In a pool robot's sealed housing, a cradle holds the battery above the motor and the circuit board upright beside it, so that both go in as one unit.

Datum: housing centre in x and y; z up, with the housing's underside at z 80.
- Housing ribs carry it at z 139, from x ±45.5 outward, and guide it within x ±49.1 and y ±35.7.
- The motor below reaches z 137.5 within y ±23.
- Pack: nine cells of up to 18.6 diameter, five below and four in the hollows, 66.5 long, 418 g. A protection board covers its -y end from 4 mm above the cells' underside.
- Two foam pads on top of the pack, 5 thick, are squeezed to 3.5 by the housing's lid.
- Circuit board: inner face at y 44.6; fixing holes at (x, z) -35.5, 144.5; 19, 149; and -13, 113. Connectors stand 8.5 off it.
- Two power plugs, at x -30.5 and 30.7, have latches that stand 10.5 off the board and come down from above to z 159.
- Self-extinguishing; handled any way up.
- 60,000 a year.

The pack weighs only 4 N, so this is a matter of packing. I mould the cradle in V0 ABS with 1.8 mm walls, because it lies against lithium cells. Draft thins the walls to 1.4 mm at their edges, so the grade must be rated V0 at that thickness.

The pocket is 94 x 67.1 mm: five cells at their largest plus 0.5 mm a side, and the pack's length plus 0.3 mm at each end. The sides rise to z 158, past the middle of the lower row, and hold it sideways. The foam pads under the lid hold pack and cradle down when the housing is turned over. At the -y end there is only a lip 2.5 mm high, so the protection board clears it.

The back wall does the second job. It rises nearly to the top of the pack, and a tab runs down to z 108 for the lowest fixing. Three bosses hold the board 9.25 mm off the wall, just enough for connectors of 8.5 mm. The power plugs' latches need 10.5 mm, so two notches open the wall above z 157 and let them pass from above.

CAD program (build123d, mm):

```python
"""Battery cradle."""

import math
from build123d import *

DRAFT = 1  # degrees
LEAST_DRAFT = 0.6  # on the screw bosses, and in their holes
SMALL, MEDIUM, LARGE = 2.9, 3.5, 4.2  # thread-forming screws
PILOT = {SMALL: 2.3, MEDIUM: 2.8, LARGE: 3.4}
BOSS = {SMALL: 6, MEDIUM: 7, LARGE: 8.4}
CELL_D, PACK_L, PACK_PLAY = 18.6, 66.5, (0.5, 0.3)  # 18650 cells at their largest, three in series by three in parallel; the length takes in strips, paper and sleeve
CRADLE_Z, CRADLE_T = 139, 1.8
BOARD_T = 1.6
BOARD_Y = 46.2
BOARD_Z = 135
BOARD_SCREWS = [(-35.5, 9.5), (19, 14), (-13, -22)]


def across(x=0, y=0, z=0):
    """A plane that looks along +x, with y to the right and z up."""
    return Plane((x, y, z), x_dir=(0, 1, 0), z_dir=(1, 0, 0))


def side(x=0, y=0, z=0):
    """A plane that looks along -y, with x to the right and z up."""
    return Plane((x, y, z), x_dir=(1, 0, 0), z_dir=(0, -1, 0))


def level(x=0, y=0, z=0):
    return Plane((x, y, z))


def slope(degrees):
    return math.tan(math.radians(degrees))


def figure(steps, on=Plane.XZ):
    """A closed sketch. A point draws a line, a list of two points an arc through them, a longer list a spline."""
    at = lambda p: on.from_local_coords((*p, 0))
    first = here = at(steps[0])
    edges = []
    for step in steps[1:]:
        points = [here, *map(at, step)] if isinstance(step, list) else [here, at(step)]
        edges.append(Edge.make_line(*points) if len(points) == 2 else Edge.make_three_point_arc(*points) if len(points) == 3 else Edge.make_spline(points))
        here = points[-1]
    if (here - first).length > 1e-6:
        edges.append(Edge.make_line(here, first))
    return Face(Wire(edges))


def flipped(points):
    """The other half of a symmetric line, running on from it."""
    return [(-u, v) for u, v in reversed(points)]


def rounded(w, l, r, on):
    """A rectangle with round corners."""
    x, y, k = w / 2, l / 2, r * (1 - math.sqrt(0.5))
    if r <= 0:
        return figure([(x, y), (-x, y), (-x, -y), (x, -y)], on)
    return figure([(x, y - r), [(x - k, y - k), (x - r, y)], (r - x, y), [(k - x, y - k), (-x, y - r)], (-x, r - y), [(k - x, k - y), (r - x, -y)], (x - r, -y), [(x - k, k - y), (x, r - y)]], on)


def blend(*faces, ruled=True):
    return Solid.make_loft([f.outer_wire() for f in faces], ruled)


def block(on, w, l, h, r=0.0, draft=DRAFT):
    """A drafted block that stands on a plane, or hangs under it if h is negative."""
    less = abs(h) * slope(draft)
    with BuildPart() as part:
        extrude(rounded(w, l, r, on), abs(h), dir=on.z_dir * math.copysign(1, h), taper=draft) if r > max(less, 0) + 0.2 else add(blend(rounded(w, l, 0, on), rounded(w - 2 * less, l - 2 * less, 0, on.offset(h))))
    return part.part.solid()


def post(on, d, h, draft=0.0):
    """A round post that stands on a plane, or hangs under it if h is negative; a negative draft widens it away from the plane."""
    on = on if h > 0 else on.reverse()
    return Solid.make_cone(d / 2, d / 2 - abs(h) * slope(draft), abs(h), on) if draft else Solid.make_cylinder(d / 2, abs(h), on)


def boss(tip, screw, length):
    """A screw boss from its tip to its root."""
    return post(tip, BOSS[screw], length, -LEAST_DRAFT)


def pilot(mouth, screw, depth):
    """The cored hole of a thread-forming screw, with its lead-in."""
    r, on = PILOT[screw] / 2 + 0.05, mouth if depth > 0 else mouth.reverse()
    return on * Solid.revolve(figure([(0, 0), (r + 0.35, 0), (r, 0.4), (r - abs(depth) * slope(LEAST_DRAFT), abs(depth)), (0, abs(depth))]), 360, Axis.Z)


CUT, KEEP = Mode.SUBTRACT, Mode.INTERSECT
CRADLE_HALF, CRADLE_BACK = 2.5 * CELL_D + PACK_PLAY[0], PACK_L / 2 + PACK_PLAY[1]
CRADLE_END = CRADLE_BACK + CRADLE_T
CELL_Z = CRADLE_Z + CRADLE_T + CELL_D / 2
CELLS = [(k * CELL_D, CELL_Z) for k in range(-2, 3)] + [((k - 1.5) * CELL_D, CELL_Z + CELL_D * math.sin(math.radians(60))) for k in range(4)]
PACK_TOP = CELLS[-1][1] + CELL_D / 2
BOARD_BOSSES = [(x, BOARD_Z + z) for x, z in BOARD_SCREWS]
PLUGS = {"VH": (3.96, 8.5, 13.4, 3.9, 19), "XH": (2.5, 6.1, 9.2, 4.9, 12), "PH": (2, 4.8, 6.2, 3.9, 8.3)}
SOCKETS = {"J1": ("VH", 4, -30.5, 16, "Pack"), "J6": ("XH", 2, -17.3, 23.5, "Charge lead"), "J4": ("PH", 2, -9, 26.5, "Electrode"),
           "J3": ("PH", 6, 2.7, 26.5, "Hall"), "J5": ("PH", 5, 17.2, 26.5, "Signal"), "J2": ("VH", 3, 30.7, 16, "Power")}
VH_NOTCH = (2.5, 6)

half, floor, rim, low, top = CRADLE_HALF + CRADLE_T, CELL_Z - CELL_D / 2, CELL_Z + 8, BOARD_BOSSES[2][1] - 5, PACK_TOP - 3
with BuildPart() as back:
    outline, tab = [(half, CRADLE_Z), (half - 0.2, rim), (40, top)], BOARD_BOSSES[2][0]
    foot = [(tab - 9, CRADLE_Z), (tab - 7, low), (tab + 7, low), (tab + 9, CRADLE_Z)]
    extrude(figure(outline + flipped(outline) + foot), 50, both=True)
    extrude(figure([(CRADLE_END, low), (CRADLE_END, top), (CRADLE_BACK + 0.4, top), (CRADLE_BACK, floor), (CRADLE_BACK, CRADLE_Z), (CRADLE_BACK + 0.4, low)], across()), 60, both=True, mode=KEEP)
with BuildPart() as cradle:
    section = [(CRADLE_HALF, floor), (CRADLE_HALF + 0.2, rim), (half - 0.2, rim), (half, CRADLE_Z)]
    extrude(figure(section + flipped(section)), CRADLE_END, both=True)
    extrude(figure([(-CRADLE_END, 0), (-CRADLE_END, CRADLE_Z), (0.3 - CRADLE_END, rim), (CRADLE_END, rim), (CRADLE_END, 0)], across()), 60, both=True, mode=KEEP)
    add(block(level(0, 0.1 - CRADLE_END + CRADLE_T / 2, floor), 2 * CRADLE_HALF + 1, CRADLE_T - 0.2, 2.5))
    add(back.part)
    for family, pins, x, z, piece in (SOCKETS["J1"], SOCKETS["J2"]):  # notches for the latches of the two power plugs
        sill = BOARD_Z + z + VH_NOTCH[1]
        add(block(level(x, CRADLE_END, sill), PLUGS[family][0] * (pins - 1) + VH_NOTCH[0], 3 * CRADLE_T, PACK_TOP - sill, draft=-DRAFT), mode=CUT)
    add([boss(side(x, BOARD_Y - BOARD_T, z), SMALL, BOARD_Y - BOARD_T - CRADLE_BACK - 1) for x, z in BOARD_BOSSES])
    add([pilot(side(x, BOARD_Y - BOARD_T, z), SMALL, 9) for x, z in BOARD_BOSSES], mode=CUT)

result = cradle.part
```
